Each nose of a crop robot has a socket for a scanner or an extra sensor. The nose is a 4 mm plastic shell with a sheet bracket behind it, and the socket needs something firmer than the shell to sit in.

From the middle of the mounting area, x across and y up:
- the socket screws in at x 7, y 2, with an M16 × 1.5 thread 8 mm long and a 22 mm round flange; an 18 mm hole for it passes through shell and bracket;
- two M4 nuts in the bracket at x ±22, y −9.

Plugs are pushed in and pulled out by hand, outdoors, in mud and rain. It is in full view. 160 a year.

A small metal plate takes the socket's thread and passes the pull on a plug through two M4 screws to the bracket, so the plastic is only clamped. I cut it by laser from 3 mm 5052. That gives two full turns of the M16 × 1.5 thread, enough for a socket tightened by hand on its flange.

At 58 × 34 mm the socket's flange lies wholly on the plate, 4 mm inside its nearest edge. The flange and the nearer screw head are also about 4 mm apart, so both can be tightened. The screw holes are 4.5 mm.

The corners have a 4 mm radius, and tumbling takes the burr off the edges, since fingers reach here for the plug. The plate is powder coated red, with the thread masked.

CAD program (CadQuery, mm):

```python
"""Port plate."""

import cadquery as cq

PLATE_SIZE = (58, 34)
PLATE_SCREWS = [(-22, -9), (22, -9)]
PLATE_SOCKET = (7, 2)
PLATE_T = 3
CLEAR = {3: 3.4, 4: 4.5, 5: 5.5, 6: 6.6, 8: 9, 10: 11}  # ISO 273 medium

plate = (
    cq.Workplane("XY")
    .rect(*PLATE_SIZE)
    .extrude(PLATE_T)
    .edges("|Z")
    .fillet(4)
)
screws = cq.Workplane("XY").pushPoints(PLATE_SCREWS).circle(CLEAR[4] / 2).extrude(PLATE_T)
socket = cq.Workplane("XY").center(*PLATE_SOCKET).circle(16 / 2).extrude(PLATE_T)  # M16 x 1.5

result = plate.cut(screws).cut(socket)
```
